The front half of a kiosk's roof keeps dust off the canopy, 2.6 m above the floor, where nobody sees it or steps on it. Measured back from the canopy's front face and from the middle line, it lies on side panels whose outer faces are at ±909.5 mm, on beams, 60 mm wide, just inside them, on a front band with corners of 100 mm radius, and on two joists, 60 mm wide, at 130 and 990 mm, with M5 threads at x = −600, 0 and 600 mm, y = 145 and 975 mm; the rear half begins at 990.5 mm. A hoist's M16 eyes must reach sockets at x = ±878, y = 530 mm with the roof in place, nothing stands within 70 mm under the sheet between the joists, the screws must earth the sheet, and 24 a year are needed.

This cover carries only itself, so a thin sheet will do: 1 mm of DC01, about 14 kg. Between the joists it spans 800 mm. A free strip would sag by 23 mm there, which stays inside the 70 mm of free room and can't be seen from below. Support at the sides reduces it.

The outline, 1,819 × 989.5 mm, ends flush with the side panels and the front band, whose 100 mm corners it repeats. At the rear it stops 1 mm before the other half, over the joist, so that both halves rest on the same tube.

Six 6.5 mm holes let M5 screws find their threads in a welded frame. Two holes of 20 mm let the hoist's M16 eyes through without taking the roof off.

All of this is one flat laser cut, without flanges. Powder coating finishes it, with the seats under the six screws' heads masked, so that the screws earth the sheet.

The part in build123d (millimetres):

```python
"""Front roof. The canopy's front face lies at y = -1630, and +y leads back; x = 0 is the middle line, and z = 0 the sheet's underside."""

from build123d import *

LENGTH = 2100
FRONT = -1840
CORNER = 100
CLAD = 1.5
CLAD_FRONT = -1630
ROOF = 1
TUBE = 60
FRAME_HALF, FRAME_FRONT, FRAME_BACK = 908, CLAD_FRONT + CORNER, FRONT + LENGTH - 10
RAIL_X = FRAME_HALF - TUBE / 2
FIRST_Y, LAST_Y = FRAME_FRONT + TUBE / 2, FRAME_BACK - TUBE / 2
LEG_Y = (FIRST_Y, (FIRST_Y + LAST_Y) / 2, LAST_Y)
ROOF_JOIST_Y = LEG_Y
LIFT_Y = (-1100, -160)
LIFT_THREAD = 16
ROOF_SCREW_X = (-600, 0, 600)
FAN_HOLES = 105
FANS = [(-300, 110), (300, 110)]
CLEAR = {3: 3.4, 4: 4.5, 5: 5.5, 6: 6.6, 8: 9, 10: 11, 12: 13}


def square_of(across, along=None):
    return [(x * across / 2, y * (along or across) / 2) for x in (-1, 1) for y in (-1, 1)]


def oblong(u, v, mode=Mode.ADD):
    with Locations((sum(u) / 2, sum(v) / 2)):
        Rectangle(abs(u[1] - u[0]), abs(v[1] - v[0]), mode=mode)


def rounds(spots, d, mode=Mode.SUBTRACT):
    with Locations(*spots):
        Circle(d / 2, mode=mode)


def roof_screws(half):
    return [(x, y) for x in ROOF_SCREW_X for y in (ROOF_JOIST_Y[half] + TUBE / 4, ROOF_JOIST_Y[half + 1] - TUBE / 4)]


FAN_SCREWS = [(x + u, y + v) for x, y in FANS for u, v in square_of(FAN_HOLES)]
half = 0

with BuildPart() as roof:
    with BuildSketch() as plan:
        oblong((-FRAME_HALF - CLAD, FRAME_HALF + CLAD), ((CLAD_FRONT, LEG_Y[1] - 0.5), (LEG_Y[1] + 0.5, FRAME_BACK + CLAD))[half])
        if half:
            with Locations(*FANS), GridLocations(1, 9, 1, 11):
                SlotOverall(90, 5, mode=Mode.SUBTRACT)
            rounds(FAN_SCREWS, CLEAR[5])
        else:
            fillet(plan.vertices().group_by(Axis.Y)[0], CORNER)
        rounds(roof_screws(half), CLEAR[5] + 1)
        rounds([(side * RAIL_X, LIFT_Y[half]) for side in (-1, 1)], LIFT_THREAD + 4)
    extrude(amount=ROOF)

result = roof.part
```
